- One per machine, 25 a year. It kicks the rear top flap of a filled case forward, under a fixed shoe.
- Datum is the pivot axis. The case top is 235 below it and the case's rear wall 75 upstream of it. Once the arm is down, the case moves on another 45.
- At rest the arm points upstream and lies level, welded to a hub face 38 above the axis, 25 wide (12.5 either side) and 100 long. It then swings down through 110° at 300°/s, driven by 10 N·m.
- The flap is 140 long and about 290 wide, and leans 13° upstream when the arm comes down behind it.
- The shoe's nose is 70 downstream of the axis and 85 above the case top. After those 45 mm, its lower edge is 56 above the case top over the flap's end.
- The arm must not touch the case.

The length decides this part. At 215 mm from the axis, the tip's outer corner sweeps a radius of 219 mm and passes 16 above the case. The swing ends with the tip 113 past the rear wall, so the flap is down before it reaches the shoe. When the case has moved on, the tip is 68 past the wall and 20 above the case. The flap then rises 17° and its end stands 41 high, under the shoe's 56.

The arm is flat 3 mm stainless sheet, laser-cut, with no bend. It pushes with its face at first. From 81° of the swing, when the flap stands only 9° past upright, the edge of the tip does the rest and then holds the flap down. Card slides along both, which rules out paint. Left square, as the laser cuts it, the tip would score the flap, so both its 50 mm edges are rounded to 1 mm after cutting. It then needs no lip.

It is 100 wide over the hub and as far as 110 mm, then tapers to 50 at the tip. That takes mass off the end that moves fastest. The plate runs 12 mm behind the axis, so it covers all but 0.5 mm of the hub's face.

The model, in OpenSCAD:

```openscad
// Tucker arm.
//
// x runs from the pivot axis to the tip, y along the axis from one end of the hub.
// z = 0 is the face away from the hub, 41 above the axis at rest; z points down, toward the hub.

$fn = 96;

FOLDER_W = 100;
FOLDER_T = 3;
TIP_R = 1;
BACK_X = -12;
TIP_X = 215;
eps = 0.01;

module outline() {
    polygon([
        [BACK_X, 0], [110, 0], [TIP_X, 25],
        [TIP_X, FOLDER_W - 25], [110, FOLDER_W], [BACK_X, FOLDER_W]
    ]);
}

// thickness seen from the side, x to the right and z up
module side_profile() {
    hull() {
        translate([BACK_X - 1, 0])
            square([1, FOLDER_T]);
        // card slides along both edges of the tip
        for (z = [TIP_R, FOLDER_T - TIP_R])
            translate([TIP_X - TIP_R, z])
                circle(r = TIP_R);
    }
}

intersection() {
    translate([0, 0, -eps])
        linear_extrude(height = FOLDER_T + 2 * eps)
            outline();
    translate([0, FOLDER_W + eps, 0])
        rotate([90, 0, 0])
            linear_extrude(height = FOLDER_W + 2 * eps)
                side_profile();
}
```
